- Turns with a wrist reducer's output ring and carries the next joint of the arm.
- Datum: the ring's face; outward is positive.
- Ring: bore Ø52, eight M4 threads on Ø61. Grease stays inside.
- Next joint: mating plane at +16, centring bore Ø52, Ø5 dowel at radius 32. A clamp grips a Ø82 rim with 30° flanks over a Ø75 neck.
- A lip seal runs on Ø75 near +2.5.
- Shaft bearing 37 x 7 lies from -6 to +1. It must slide, and take no thrust from the flange.
- A Ø17 cable tube is bonded in along the axis, with its shoulder at +3.
- Peak 107 Nm, up to 240°/s; bending about 130 Nm.
- IP54. 400 a year.

Five neighbours want to be concentric, so one turned piece carries all their seats; screw and dowel holes follow on the mill. 7075-T6 gives a strong rim for the clamp.

- Eight M4 screws must hold 107 / 0.0305 / 8 = 440 N each by friction, or about 2.9 kN of clamping at 0.15. Their heads sink into wells 5 mm deep, below the mating plane, and 11 mm of metal stays under them.
- The 6 mm hub has an O-ring inside the screw circle, so grease can't creep along the screws.
- The bearing's seat is Ø37.02 and its floor lies 0.7 mm clear. Tightening the flange therefore never loads the bearing.
- The neck is also the seal's running face. At 40 rpm it slides at 0.16 m/s; wear on bare aluminium is still to be tested.

CAD program (CadQuery, mm):

```python
"""Small output flange. The ring's face lies at z = 7 and outward is -z, so the brief's +16 is z = -9."""

import math
import cadquery as cq

clamp_w = 16
# V-rim, spigot and dowel under the clamp
neck_r, vee_r, vee_tip, pilot_r = 37.5, 41, 2.4, 26
dowel, dowel_r, play = (5, 12), 32, 0.08
# strain-wave unit, size 20
gear_face, spline_r = 7, 26
output_screw, output_screw_r = (4, 20), 30.5
# bearings
pilot_bearing, tail_bearing = ("6805", 25, 37, 7), ("6703", 17, 23, 4)

FLANK = 30  # of the V-rims, from the mating face
SEAM = 1
SPIGOT = 4
DOWEL_LEAD = 1.1
FIT = 0.04
BOND = 0.06
FLOAT = 0.02
OUTPUT_SCREWS = 8
HUB, O_RING_GROOVE = 6, (2.7, 1.5)  # length of the hub that enters the reducer; width and depth of its groove, for a cord of 2
PILOT_END_PLAY = 0.7  # between the pilot bearing's outer ring and the floor of its seat

face = clamp_w / 2 + SEAM  # from a housing's end to the mating plane
vee_root = vee_tip + (vee_r - neck_r) * math.tan(math.radians(FLANK))
hub_z, flange_groove = gear_face + HUB, gear_face + 1
pilot_z = hub_z - pilot_bearing[3]
output_seat = output_screw[0] + 1 - face
CLEAR = 4.5
WELL = 7.5


def chamfered(points):
    """Corners (u, v) or (u, v, chamfer), with the chamfers cut."""
    out = []
    for before, here, after in zip(points[-1:] + points[:-1], points, points[1:] + points[:1]):
        if len(here) == 2:
            out.append(here)
            continue
        for other in (before, after):
            share = here[2] / math.dist(here[:2], other[:2])
            out.append((here[0] + (other[0] - here[0]) * share, here[1] + (other[1] - here[1]) * share))
    return out


def output_flange_profile():
    """Corners (r, z) of the flange: the spigot and V-rim, then the hub, whose O-ring keeps the grease from the screw holes, the pilot bearing's seat and the bore for the cable tube."""
    spigot_r = pilot_r - play / 2
    hub, root = spline_r - FIT / 2, spline_r - O_RING_GROOVE[1]
    seat, floor = (pilot_bearing[2] + FLOAT) / 2, pilot_z - PILOT_END_PLAY
    tube_shoulder, tube_socket_r = pilot_z - 2, (tail_bearing[1] + BOND) / 2
    return [
        (tube_socket_r, -face - SPIGOT, 0.8),
        # spigot
        (spigot_r, -face - SPIGOT, 0.8),
        (spigot_r, -face),
        # V-rim, from its tip to its neck
        (vee_r, -face, 0.4),
        (vee_r, -face + vee_tip),
        (neck_r, -face + vee_root),
        (neck_r, gear_face, 0.8),
        # hub and its O-ring groove
        (hub, gear_face),
        (hub, flange_groove),
        (root, flange_groove),
        (root, flange_groove + O_RING_GROOVE[0]),
        (hub, flange_groove + O_RING_GROOVE[0]),
        (hub, hub_z, 0.6),
        # pilot bearing's seat and tube socket
        (seat, hub_z, 0.5),
        (seat, floor),
        (seat - 2.5, floor),
        (seat - 2.5, tube_shoulder),
        (tube_socket_r, tube_shoulder, 0.2),
    ]


def output_flange():
    """Carries the next link on the reducer's output ring; its neck is the running face of the lip seal"""
    mating_face = cq.Workplane(cq.Plane(origin=(0, 0, -face), xDir=(1, 0, 0), normal=(0, 0, -1)))
    dowel_d = dowel[0] + 0.02
    return (
        cq.Workplane("XZ")
        .polyline(chamfered(output_flange_profile()))
        .close()
        .revolve(360, (0, 0, 0), (0, 1, 0))
        # output screws
        .copyWorkplane(mating_face)
        .polarArray(output_screw_r, 180 / OUTPUT_SCREWS, 360, OUTPUT_SCREWS)
        .cboreHole(CLEAR, WELL, face + output_seat)
        # the hole that finds the dowel, with its lead-in
        .copyWorkplane(mating_face)
        .pushPoints([(dowel_r, 0)])
        .cskHole(dowel_d, dowel_d + 2 * DOWEL_LEAD, 90, depth=dowel[1] / 2 + 1)
    )


result = output_flange()
```
